On a leg exerciser's adjustable cradle, a 16 mm tube slides in and out of a fixed 20 mm sleeve, and this part ends the sleeve, guides the tube and lets a carer clamp it; 1,200 are needed a year, for left and right sides alike. Measured from the mouth where the tube enters, a hand knob with an M6 stud, 10 mm long with a 1.5 mm plain tip, bears on the tube at 13 mm from the outer side, and the M4 screw of a 16 mm wide support strap for the padding sits on top at the same place, reaching 4.2 mm in. Underneath, an M3 × 6 screw at 19 mm must reach 1 mm into a track in the tube to end its travel, and the drive can pull the tube with about 285 N.

Everything here lies round one bore, so it is turned from mild steel bar, 29 mm in diameter and 32 mm long, then cross-drilled. The bore is 16.2 mm for an easy slide. At the back a socket of 20.1 mm, 8 mm deep, takes the sleeve with a thin gap for brazing, which mild steel takes well.

The 29 mm diameter is set by the knob: it leaves 5 mm of full M6 thread in the wall. The knob's hole goes through both sides, so one piece serves left and right.

A flat 12.5 mm from the axis seats the strap. The wall there is 4.4 mm, so the 4.2 mm of screw holds without touching the tube. Opposite, a spot face 5 mm above the tube's surface sets the stop screw's reach: 6 - 5 = 1 mm, with no adjusting. The finish is black paint.

The model, in build123d:

```python
"""Tube collar. The mouth where the tube enters is at z = 0, and the top, with the strap's flat, is on +x."""

from build123d import *

ROD_D = 12
TUBE_D = 16
SLIDE_PLAY = 0.2
SOCKET_PLAY = 0.1
LEAD_IN = 0.5
SLEEVE_D = 20
CLAMP_D = {ROD_D: 26, TUBE_D: 29}  # by what slides in it
CLAMP_L, CLAMP_SOCKET, CLAMP_KNOB, CLAMP_FLAT = 32, 8, 13, 12.5
CLAMP_STOP = 19
SPOT_FACE_D = 7
SPOT_FACE_RISE = 5
FORWARD = Rot(0, 90, 0)
BACKWARD = Rot(0, -90, 0)
ON_FLOOR = (Align.CENTER, Align.CENTER, Align.MIN)
HANGING = (Align.CENTER, Align.CENTER, Align.MAX)


def sink(d, depth, lead_in=0):
    """A flat-bottomed hole down from the current locations."""
    Cylinder(d / 2, depth, align=HANGING, mode=Mode.SUBTRACT)
    if lead_in:
        Cone(d / 2, d / 2 + lead_in, lead_in, align=HANGING, mode=Mode.SUBTRACT)


def break_edges(part, *levels, size=LEAD_IN):
    """Chamfers the round edges that lie at these heights."""
    chamfer([e for e in part.edges().filter_by(GeomType.CIRCLE) if any(abs(e.center().Z - z) < 1e-3 for z in levels)], size)


def on_stop_seat(z, slider_d):
    return Pos(-slider_d / 2 - SPOT_FACE_RISE, 0, z) * BACKWARD


def stop_seat(z, slider_d):
    """The spot face sets how far the stop screw reaches into the track."""
    with Locations(on_stop_seat(z, slider_d)):
        Cylinder(SPOT_FACE_D / 2, SPOT_FACE_RISE, align=ON_FLOOR, mode=Mode.SUBTRACT)
        sink(3, SPOT_FACE_RISE + 1)


slider_d = TUBE_D

with BuildPart() as collar:
    Cylinder(CLAMP_D[slider_d] / 2, CLAMP_L, align=ON_FLOOR)
    Hole((slider_d + SLIDE_PLAY) / 2)
    with Locations((0, 0, CLAMP_L)):
        sink(SLEEVE_D + SOCKET_PLAY, CLAMP_SOCKET)
    break_edges(collar, 0, CLAMP_L)
    split(bisect_by=Plane.YZ.offset(CLAMP_FLAT), keep=Keep.BOTTOM)
    with Locations(Pos(CLAMP_FLAT, 0, CLAMP_KNOB) * FORWARD):
        sink(4, CLAMP_FLAT)
    with Locations(Pos(0, 0, CLAMP_KNOB) * Rot(90, 0, 0)):
        Hole(3)
    stop_seat(CLAMP_STOP, slider_d)

result = collar.part
```
